A dosing cup, 124 long, slides 230 to either side of a central outlet and carries powder under a row of cartridges; this part holds its drive and lies on the floor of the seasoning head. From the outlet's middle on that floor, y back and z up, the cup covers y -22 to 68. It is acetal, weighs 255 g and is drawn 0.1 above a loose 1 mm steel liner that lies on this part's floor. Its 6 mm lead screw runs at y 34 and a 6 mm guide rod at y 60, both at z 13.8. The motor sits at the right end on two M3 screws 17 either side of the lead screw, an 8 mm bush and an M8 sensor (y 0, z 13.8) at the left. Two M3 screws come up through the floor at x ±180, y 79, and a shelf hangs 27.3 above. The drive pushes with 10 N at most, powder gets everywhere, and 300 are needed a year.

Motor, bush, rod and sensor must keep their places relative to each other, so one piece carries them all and the shuttle can be built and tried on the bench. It is a shallow U of 1.5 mm 304, laser-cut and folded twice.

The cup's ends reach x ±292, so the end walls stand 588 apart and leave 2 at each end, enough for the thin flanges of bush and sensor. They are 26.3 high, which clears the shelf by 1. The floor is 111 deep and has a 40 x 38 opening over the outlet.

Every hole lies in the flat blank, so the laser sets the rod and screw parallel. The rod's screws have 3.4 holes for M3. That play lets the fitter level the cup, which turns about the lead screw. It can't keep the cup off the liner: at mid-travel the cup's 2.5 N bend the 6 mm screw by 2.5 x 588³ / (192 x 193,000 x 63.6) = 0.2 even with both ends clamped, and the gap is 0.1. So the cup rubs on the liner, which at a friction of 0.3 takes under 1 N of the drive's 10. Motor and floor screws get 4.2 holes for clinch nuts, as 1.5 mm holds only three M3 threads. With 10 N of push, stiffness in the fold is ample.

The part in CadQuery (millimetres):

```python
"""Shuttle slide. The origin lies 48 in front of the outlet's middle and 132.8 above the head's floor."""

import cadquery as cq

SKIN = 1.2
SHEET = 1.5
CLEAR = {3: 3.4, 4: 4.5, 5: 5.5, 6: 6.6, 8: 9}
HEAD_HEIGHT = 268
CHANNEL_PITCH = 60

CLINCH = {3: (4.2, 6.35, 1.5), 4: (5.4, 7.9, 2)}
HEAD_UNDER = -HEAD_HEIGHT / 2
HEAD_FLOOR = HEAD_UNDER + SKIN
SHELF_Z = -104
OUTLET_Y = 48
CHANNELS = [CHANNEL_PITCH * (k - 4.5) for k in range(10)]
POWDER_X = CHANNELS[:3] + CHANNELS[7:]
POCKET_X = 40
SHUTTLE_TRAVEL = POWDER_X[-1] - POCKET_X
CUP_HALF = 62
SHUTTLE_Z = -119
LEAD_Y = 82
GUIDE_Y = 108
SHUTTLE_END = SHUTTLE_TRAVEL + CUP_HALF + 2
HOME_SENSOR = (OUTLET_Y, SHUTTLE_Z)
SHUTTLE_MOTOR_SCREWS = [(LEAD_Y + y, SHUTTLE_Z) for y in (-17, 17)]
SLIDE_SCREWS = [(x, 127) for x in (-180, 180)]

end, top = SHUTTLE_END + SHEET, SHELF_Z - SHEET - 1

inside = (
    cq.Workplane("XY", origin=(0, 25, HEAD_FLOOR + SHEET))
    .box(2 * SHUTTLE_END, 111, top - HEAD_FLOOR - SHEET, centered=(True, False, False))
    .edges("|Y and <Z")
    .fillet(SHEET)
)
outlet = (
    cq.Workplane("XY", origin=(0, OUTLET_Y, HEAD_FLOOR))
    .box(40, 38, SHEET, centered=(True, True, False))
    .edges("|Z")
    .fillet(6)
)
part = (
    cq.Workplane("XY", origin=(0, 25, HEAD_FLOOR))
    .box(2 * end, 111, top - HEAD_FLOOR, centered=(True, False, False))
    .edges("|Y and <Z")
    .fillet(2 * SHEET)
    .cut(inside)
    .cut(outlet)
)

# Sketches on the end walls are y and z
left = cq.Workplane("YZ", origin=(-end - 1, 0, 0))
right = cq.Workplane("YZ", origin=(SHUTTLE_END - 1, 0, 0))
floor = cq.Workplane("XY", origin=(0, 0, HEAD_FLOOR - 1))
depth = SHEET + 2

for wall in (left, right):
    part = part.cut(wall.pushPoints([(LEAD_Y, SHUTTLE_Z)]).circle(8 / 2).extrude(depth))
    part = part.cut(wall.pushPoints([(GUIDE_Y, SHUTTLE_Z)]).circle(CLEAR[3] / 2).extrude(depth))

part = (
    part
    .cut(left.pushPoints([HOME_SENSOR]).circle(8.3 / 2).extrude(depth))
    .cut(floor.pushPoints(SLIDE_SCREWS).circle(CLINCH[3][0] / 2).extrude(depth))
    .cut(right.pushPoints(SHUTTLE_MOTOR_SCREWS).circle(CLINCH[3][0] / 2).extrude(depth))
)

result = part
```
